At the top of an aluminium pole, 1.5 m above the ground, a camera and radio pod needs a floor. The pole is a tube, 25.4 mm outside and 19.4 inside, centred under the floor, and the leads come up through it. A plastic hood of 76 x 84 mm with 8 mm corners closes down on a foam strip round its edge, held by four M3 screws from below at (±31, ±35) from the pole's axis. Two radios of 34 x 18 mm stand inside at (0, ±24). One is a video transmitter that takes 3.6 W and has to lose its heat through the floor, in full sun at 35 °C. Rain and disinfectant mist reach the underside. One per vehicle makes five a year.

Heat decides the material. Under a closed plastic hood, the floor and the pole are the transmitter's only good way out, so the floor is aluminium and is welded to the pole rather than clamped, which gives the heat an unbroken path. I choose 5052 at 3.04 mm, close to the tube's 3 mm wall, so both edges melt alike in the weld.

The outline repeats the hood's, 76 x 84 with 8 mm corners, so the foam strip is backed all round and the underside offers 63 cm², less the pole, to the air. The middle hole is 19.4 mm, the same as the tube's bore: the leads meet no step, and the tube's whole end is covered. Both radios stand clear of it on solid plate.

Four 3.4 mm holes take the hood's screws. The plate is laser-cut, and tumbled so that no edge cuts a lead.

The part in OpenSCAD (millimetres):

```openscad
// Pod base. Welded on the pole's end; the two are the video transmitter's heat sink.

$fn = 96;

POLE_D = 25.4;
POLE_WALL = 3;
POD = [76, 84];
POD_R = 8;
POD_POSTS = [31, 35];
POD_FLOOR = 3.04;
CLEAR_M3 = 3.4;  // clearance hole
eps = 0.01;

function corners(x, y) = [for (a = [-x, x], b = [-y, y]) [a, b]];

// Holes through a plate that stands on z = 0.
module drill(points, d, depth) {
    for (p = points)
        translate([p[0], p[1], -eps])
            cylinder(d = d, h = depth + 2 * eps);
}

module base() {
    difference() {
        linear_extrude(POD_FLOOR)
            offset(r = POD_R)
                square([POD[0] - 2 * POD_R, POD[1] - 2 * POD_R], center = true);
        drill([[0, 0]], POLE_D - 2 * POLE_WALL, POD_FLOOR);
        drill(corners(POD_POSTS[0], POD_POSTS[1]), CLEAR_M3, POD_FLOOR);
    }
}

base();
```
